One of a gripper's two jaws, which slide back to back, 8 mm each and 1.8 more at a stop. From the middle of its length, the plane between the jaws and its finger pad: the guide's wall lies 8.8 mm out and its ceiling 13.7 up, with a rib 4.5 high at height 7 that starts 5.95 out. The finger, 18 mm wide across both jaws, takes M3 screws at x 23 and 30.5, 3.5 out, on 5.1 mm sleeves; the other finger passes beneath, its face running from x −13 to 6.6. A rack, 23.9 x 3.4 x 3.3, sits at x −10.5, 5.25 out, and meets a 9.8 mm pinion whose 3 mm axle reaches down to height 8.5. An M4 screw with a 5.5 mm head and 3 mm pin comes up at x 4, 2.9 out. The finger brings 50 N, 24 below the pad; blows on the rack may reach 510 N. Keep it under 20 g; 4,000 a year.

Tilt is the main load: 50 N on a lever of 24 + 7 = 31 mm. A long jaw answers it best, so this one is 73 mm long, with a groove 4.6 mm high for the rib. In 6061-T6 it weighs about 15 g; steel would be 43 g. It is milled from flat bar, since the guide faces need ±0.012 mm, and nickel plated for wear.

The flank stands 0.045 mm off the wall and the back 0.015 mm off the middle plane. Beside the pad the underside is relieved by 0.3 mm, so the other finger passes freely.

The rack's seat has round ends that take its load, and its floor at 10.1 mm is shared with the pinion's pocket. A narrower slot below clears the axle's tip. The M4 screw's head bears on a seat 3.6 mm up, out of the finger's way, and a 3 mm hole above the thread supports its pin. Sleeve seats of 5 mm, 1.4 deep, locate the finger. Two hollows in the back save weight and hold grease.

CAD program (build123d, mm):

```python
"""Front jaw."""

import math
from build123d import *

STROKE = 8
OVERTRAVEL = 1.8  # room for all that moves while the buffer gives
LEAD_IN = 0.3  # chamfer at the mouths of fits
UP = (Align.CENTER, Align.CENTER, Align.MIN)
TAP_DRILL = {3: 2.5, 4: 3.3, 5: 4.2}
DRILL_POINT = 140
BODY_Z = 24.3  # underside of the housing, which holds the guide, above the fingertips
GUIDE_W = 17.6
RIB_Z = 6.7
RIB_H = 4.5
FLANK_PLAY, JAW_PLAY, GROOVE_PLAY = 0.045, 0.015, 0.1  # flank to wall, back to middle plane, groove on rib
JAW_L, JAW_W, JAW_H, JAW_BEVEL = 73, GUIDE_W / 2 - FLANK_PLAY, 13.5, 0.3
GROOVE_H, GROOVE_Y = RIB_H + GROOVE_PLAY, 5.85
RELIEF = 0.3  # the other jaw's finger passes under it
CARRIER_X, CARRIER_Y = STROKE / 2, 2.9
CARRIER_SEAT_D, CARRIER_SEAT, CARRIER_TAP, CARRIER_DRILL, CARRIER_HOLE = 5.7, 3.6, 9.6, 10.7, 3  # the head lies two turns above the fingers
SCREW_XS = (23, 30.5)
SCREW_Y = 3.5
SCREW_TAP = 6.9
SCREW_DRILL = 7.7
SEAT_D, SEAT_DEPTH = 5, 1.4
PUNCH_D = 2  # with the jaws open and the left finger off, a pin punch drives the axle out between them
HOLLOWS = ((-26, -7), (14.8, 15.2))  # centres of their round ends; they lighten it and hold grease
HOLLOW_Z, HOLLOW_H, HOLLOW_DEPTH, HOLLOW_R = 2, 6.6, 4.2, 8
MODULE = 0.7
TEETH = 12
PINION_X = -14.5
PINION_ROOM = 10.6
AXLE_WAY, AXLE_WAY_FLOOR = 3.3, 7.7  # its tip stands free between the jaws
RACK_L = 24
RACK_W = 3.5
GEAR_FLOOR = 10.1
PITCH_R = MODULE * TEETH / 2
RACK_Y = PITCH_R - MODULE + RACK_W / 2
FRONT_RACK_X = PINION_X + STROKE / 2
PINION_RUN = STROKE + 2 * OVERTRAVEL  # along each jaw, normally open or normally closed
FINGER_H = 24
FINGER_GAP = 26
JAW_Z = FINGER_H
GROOVE_Z = BODY_Z + RIB_Z - JAW_Z


def tan(degrees):
    return math.tan(math.radians(degrees))


def point_length(d, point=DRILL_POINT):
    """The length of a drill's point."""
    return d / 2 / tan(point / 2)


def drilled(*steps, point=DRILL_POINT):
    """A stepped hole that runs from z = 0 down: (diameter, depth) for each step."""
    outline, top = [(0, 0)], 0
    for d, depth in steps:
        outline += [(d / 2, -top), (d / 2, -depth)]
        top = depth
    with BuildPart(mode=Mode.PRIVATE) as hole:
        with BuildSketch(Plane.XZ):
            Polygon(*outline, (0, -top - point_length(steps[-1][0], point)), align=None)
        revolve(axis=Axis.Z)
    return hole.part


def countersink(d):
    """The lead-in at the mouth of a hole that runs from z = 0 down."""
    return Solid.make_cone(d / 2, d / 2 + LEAD_IN, LEAD_IN, Plane.XY.offset(-LEAD_IN))


rack_x = FRONT_RACK_X

end, c, pad = JAW_L / 2, JAW_BEVEL, FINGER_GAP / 2
underside = Plane((0, 0, 0), x_dir=(1, 0, 0), z_dir=(0, 0, -1))
with BuildPart() as body:
    with Locations((0, -JAW_PLAY, 0)):
        Box(JAW_L, JAW_W - JAW_PLAY, JAW_H, align=(Align.CENTER, Align.MAX, Align.MIN))
    chamfer(body.edges(), c)
    with BuildSketch(Plane.XZ):  # relief beside the finger pad
        Polygon((pad, 0), (pad, RELIEF), (c - end, RELIEF), (-end, RELIEF + c), (-end, 0), align=None)
    extrude(amount=JAW_W, mode=Mode.SUBTRACT)
    with BuildSketch(Plane.XZ.offset(GROOVE_Y)):  # guide groove, flared at its ends
        with Locations((0, GROOVE_Z)):
            h = GROOVE_H / 2
            Polygon((end, h + c), (end - c, h), (c - end, h), (-end, h + c), (-end, -h - c), (c - end, -h), (end - c, -h), (end, -h - c), align=None)
    extrude(amount=JAW_W, mode=Mode.SUBTRACT)
    with BuildSketch(Plane.XY.offset(GROOVE_Z)):  # the end edges of its floor
        with Locations((end, -GROOVE_Y), (-end, -GROOVE_Y)):
            RegularPolygon(c, 4)
    extrude(amount=GROOVE_H / 2, both=True, mode=Mode.SUBTRACT)
    with BuildSketch(Plane.XY.offset(HOLLOW_Z)):
        for a, b in HOLLOWS:
            with Locations(((a + b) / 2, HOLLOW_R - HOLLOW_DEPTH)):
                SlotCenterToCenter(b - a, 2 * HOLLOW_R)
    extrude(amount=HOLLOW_H, mode=Mode.SUBTRACT)
    with Locations((rack_x - STROKE / 2, 0, 0)):  # half of the punch's way
        Cylinder(PUNCH_D / 2, HOLLOW_Z, align=UP, mode=Mode.SUBTRACT)
    with BuildSketch(Plane.XY.offset(AXLE_WAY_FLOOR)):  # half of the axle's way
        with Locations((rack_x, 0)):
            SlotCenterToCenter(PINION_RUN, AXLE_WAY)
    extrude(amount=JAW_H, mode=Mode.SUBTRACT)
    with BuildSketch():  # seat of the carrier's head, open to the back
        with Locations((CARRIER_X, 0)):
            SlotCenterToCenter(2 * CARRIER_Y, CARRIER_SEAT_D, rotation=90)
    extrude(amount=CARRIER_SEAT, mode=Mode.SUBTRACT)
    with BuildSketch(Plane.XY.offset(GEAR_FLOOR)):  # room for the pinion, and the rack's seat
        with Locations((rack_x, 0)):
            SlotCenterToCenter(PINION_RUN, PINION_ROOM)
        with Locations((rack_x, -RACK_Y)):
            SlotOverall(RACK_L, RACK_W)
    extrude(amount=JAW_H, mode=Mode.SUBTRACT)
    with BuildSketch(Plane.XY.offset(JAW_H - LEAD_IN)):
        with Locations((rack_x, -RACK_Y)):
            SlotOverall(RACK_L, RACK_W)
    extrude(amount=LEAD_IN, taper=-45, mode=Mode.SUBTRACT)
    with Locations((CARRIER_X, -CARRIER_Y, JAW_H)):
        add(countersink(CARRIER_HOLE), mode=Mode.SUBTRACT)
    with Locations(underside):
        with Locations((CARRIER_X, CARRIER_Y)):
            add(drilled((4, CARRIER_TAP), (TAP_DRILL[4], CARRIER_DRILL), (CARRIER_HOLE, JAW_H)), mode=Mode.SUBTRACT)
        with Locations(*[(x, SCREW_Y) for x in SCREW_XS]):
            add([drilled((SEAT_D, SEAT_DEPTH), (3, SCREW_TAP), (TAP_DRILL[3], SCREW_DRILL)), countersink(SEAT_D)], mode=Mode.SUBTRACT)

result = body.part
```
